The outer shell of a robotic mower floats on four studs, so that it can give when it hits something. Design the stud. Datum: the centre of its ball joint, z up.

- Above: a soft cup in the shell snaps over a 9 mm ball. The cup's mouth is 8.2 mm wide at z -1.7 and flares to 12 mm at z -6. Stud and cup tilt up to 10 degrees against each other.
- Below: a rubber buffer, 15 mm across, with a steel top plate at z -18, tapped M4, 6 mm deep.
- Load: a bump at full speed, 0.69 J taken up over 5 mm, peaks at about 276 N, so 69 N sideways on each ball.
- It is screwed in from above, before the shell goes on.
- Rain and damp; no rust, as the joint must stay smooth.
- 80,000 a year.

At 80,000 a year a ball stud belongs on a cold header: a few blows form it from wire with almost no waste, and the M4 thread is rolled. 304 stainless keeps the ball smooth in the wet.

The shank is 5.5 mm thick, which leaves the cup's flared mouth free at 10 degrees of tilt. Its end forms a shoulder that seats on the buffer's plate at z -18. The stud reaches 5.5 mm below that, just short of the 6 mm hole's end.

For that, the buffer's hole needs a counterbore. The rolled thread stops 0.7 mm short of the shoulder, and the bare neck there is 3.55 mm thick, while an M4 hole is at most 3.42 mm wide inside its thread; in a plain tapped hole the stud would jam with its shoulder up to 0.7 mm off the plate. I ask the buffer's designer for a counterbore 4.3 mm wide and 1 mm deep, which clears the neck and still leaves 4.5 mm of thread engaged.

The thread's root is the weakest section. Without the shoulder's support it would see 69 N × 19 mm / 3.04 mm³ = 431 MPa, more than soft 304 bears, so the stud must be screwed down tight. To keep the shoulder pressed on all round under 69 N takes about 1.1 kN of preload, or 0.9 N m on the key beyond the drag of the thread's locking patch. The plate must be gripped by its rim meanwhile, or the rubber takes that torque, twists and may tear. The shank itself sees 76 MPa.

The ball's top is flattened 3.8 mm above its centre and has a 3 mm hexagon socket, 2.5 mm deep. The key goes in from above, and the ball's working flanks stay whole.

The part in CadQuery (millimetres):

```python
"""Shell post."""

import math
import cadquery as cq

M4_PITCH, M4_BLANK = 0.7, 3.55  # a rolled thread ends a pitch short of its shoulder, on the blank; the buffer's counterbore, 4.3 x 1, clears this neck
POST_LENGTH = 28
BALL = 9
MOUNT_H = 20

POST_SHANK, POST_THREAD, POST_KEY, POST_SOCKET, BALL_TOP = 5.5, 5.5, 3, 2.5, 3.8
POST_FOOT = MOUNT_H / 2 - POST_LENGTH


def make_post():
    """Ball stud with an M4 foot and a hexagon socket; the origin is the ball's centre."""
    stud = (
        cq.Workplane("XY")
        .circle(POST_SHANK / 2)
        .extrude(POST_FOOT)
        .faces("<Z")
        .workplane()
        .circle(M4_BLANK / 2)
        .extrude(M4_PITCH)
        .faces("<Z")
        .workplane()
        .circle(4 / 2)
        .extrude(POST_THREAD - M4_PITCH)
    )
    top = cq.Workplane("XY", origin=(0, 0, BALL_TOP))
    return (
        cq.Workplane("XY")
        .sphere(BALL / 2)
        .union(stud)
        .cut(top.circle(BALL / 2).extrude(BALL - BALL_TOP))
        .cut(top.polygon(6, 2 * POST_KEY / math.sqrt(3)).extrude(-POST_SOCKET))
    )


result = make_post()
```
